Needed: a seal between the end of a steel capillary and the flat floor of a chromatograph's port, 20,000 a year.

Distances run from the port's floor.
- The port's pilot is 1.65 mm across.
- The capillary has a bore of 0.125 mm and ends in a spigot 0.6 mm across and 1.3 mm long, with edges broken by 0.05 mm.
- A steel sleeve pushes from behind. Its mouth is a 120° cone, 1.5 mm across at its rim, 0.3 mm from the floor. Behind the cone is a pocket ending at 1.8 mm, which the crimp closes to 0.98 mm. The mouth is swaged onto the part after fitting. The sleeve is also crimped to the capillary, so it drives the spigot forward too.
- Thrust: 220 to 390 N, usually about 280 N. Liquid: 1,310 bar.
- Held volume: under 0.05 µl.
- Water, methanol, acetonitrile, isopropanol, ethanol; 5 to 90 °C; 100 connections.
- Moulds open without slides.

The part is a cap: a 0.2 mm web between floor and spigot, so that one thrust closes both joints. PEEK stands the solvents. At 280 N the face bears about 220 MPa, more than PEEK's plain compressive strength, so the web relies on the sleeve's cup and is to be tested.

The head is 1.5 mm across to fill the sleeve's cone, which keeps the web from spreading. The face is chamfered down to 1.3 mm. There, 131 MPa lifts it with 174 N; over 1.5 mm it would be 231 N, more than the lowest thrust of 220 N.

The web's hole is 0.25 mm and holds 0.01 µl. It is twice the capillary's bore because the web squeezes inward under load. Whether it stays open at 390 N is to be tested.

A straight skirt, 1 mm outside and 0.6 mm inside, gives the swaged mouth something to sink into. It ends at 1.4 mm, 0.1 mm short of the spigot's shoulder. The mould parts at the head's rim and is gated there, off the sealing face.

The part in CadQuery (millimetres):

```python
"""Tip seal. As moulded: the skirt is straight, and the crimp presses into it."""

from math import radians, tan
import cadquery as cq

SPIGOT_D = 0.6
SPIGOT_EDGE = 0.05
SEAL_D, SEAL_FACE_D, SEAL_HEAD = 1.5, 1.3, 0.3
WEB, SEAL_BORE = 0.2, 0.25  # the bore closes to about 0.2 under 280 N of thrust
SEAL_L, SKIRT_D = 1.4, 1
CUP = tan(radians(30)) / 2  # depth of the head's coned back for each millimetre across


def half_section(*points):
    """A half section through the axis, from (diameter, z) corners."""
    return cq.Workplane("XZ").polyline([(d / 2, z) for d, z in points]).close()


seal = (
    half_section(
        (SEAL_BORE, 0), (SEAL_FACE_D, 0), (SEAL_D, (SEAL_D - SEAL_FACE_D) / 2), (SEAL_D, SEAL_HEAD),
        (SKIRT_D, SEAL_HEAD + CUP * (SEAL_D - SKIRT_D)), (SKIRT_D, SEAL_L), (SPIGOT_D, SEAL_L),
        (SPIGOT_D, WEB + SPIGOT_EDGE), (SPIGOT_D - 2 * SPIGOT_EDGE, WEB), (SEAL_BORE, WEB))
    .revolve(360, (0, 0, 0), (0, 1, 0))
    .faces(">Z").edges().chamfer(SPIGOT_EDGE)
)

result = seal
```
